Two thrust bearings sit in an aluminium block and must be held down against a pull of 10 kN. The datum is the upper face of the top bearing.

Its outer ring is 42 mm in outside diameter; everything inside 35 mm diameter turns and must not be touched. The block is threaded M45 × 1.5 from 4 to 27 mm. It ends at 27 mm, where a rubber buffer lies flat across it, so nothing may stand proud there. The buffer's bore is 40 mm.

A screw shaft passes through, 20 mm in diameter. Up to 13 mm it carries a smooth, hardened collar of the same diameter. A lip seal of 20 × 35 × 7 mm must run on that collar, to keep dirt out of the bearings. The part is tightened from the buffer's side before the buffer goes in. We need 360 a year.

One threaded ring can clamp the bearing and hold the seal as well. It is turned from C45. Nose, seal pocket and thread are cut in one chucking, so that the seal runs true to the shaft.

The nose is 41.6 mm in diameter and 5 mm long. It passes below the block's thread and presses on the outer ring only. Behind it the M45 × 1.5 thread is 22 mm long. The pull spread over it is 10,000 / (π × 45 × 22) = 3.2 MPa.

The seal pocket is 35 mm wide and 10 mm deep, which leaves 3 mm between seal and bearing. Beyond it a 22 mm hole clears the shaft by 1 mm all round.

The ring is 27 mm long, flush with the block, so the buffer lies flat. Two 4 mm holes, 5 mm deep and 32 mm apart, take a pin spanner.

The model, in CadQuery:

```python
"""Bearing ring."""

import cadquery as cq

FORK_TOP = 69
CASE_HEIGHT = 59
PLATE_Z, PLATE_T = FORK_TOP + CASE_HEIGHT, 10
BLOCK_Z, BLOCK_HEIGHT = PLATE_Z + PLATE_T, 48
BARREL_Z = BLOCK_Z + BLOCK_HEIGHT
SPIGOT = 7
THRUST_D = 42
THRUST_W = 13
THRUST_Z = 140
RING_Z = THRUST_Z + 2 * THRUST_W
RING_THREAD, RING_NOSE, RING_HOLE, RING_PIN_PCD = 45, 5, 22, 32
RING_LENGTH = BARREL_Z + SPIGOT - RING_Z  # flush with the spigot: a flat pin spanner lies on it, and so does the buffer
SCREW_SEAL_D = 35
RING_POCKET = 10

RING_PINS, RING_PIN_D, RING_PIN_DEPTH = [(way * RING_PIN_PCD / 2, 0) for way in (-1, 1)], 4, 5  # for a pin spanner

nose = cq.Workplane("XY").circle((THRUST_D - 0.4) / 2).extrude(RING_NOSE).faces("<Z").edges().chamfer(0.3)

ring = (
    cq.Workplane("XY", origin=(0, 0, RING_NOSE))
    .circle(RING_THREAD / 2)
    .extrude(RING_LENGTH - RING_NOSE)
    .edges("%CIRCLE")
    .chamfer(1.2)
    .union(nose)
    .faces("<Z")
    .workplane(origin=(0, 0, 0))
    .cboreHole(RING_HOLE, SCREW_SEAL_D, RING_POCKET)
)
ring = ring.faces("<Z").edges(cq.selectors.RadiusNthSelector(0)).chamfer(0.4)
ring = ring.faces(">Z").edges(cq.selectors.RadiusNthSelector(0)).chamfer(0.4)
ring = (
    ring.faces(">Z")
    .workplane(origin=(0, 0, RING_LENGTH))
    .pushPoints(RING_PINS)
    .hole(RING_PIN_D, RING_PIN_DEPTH)
)

result = ring
```
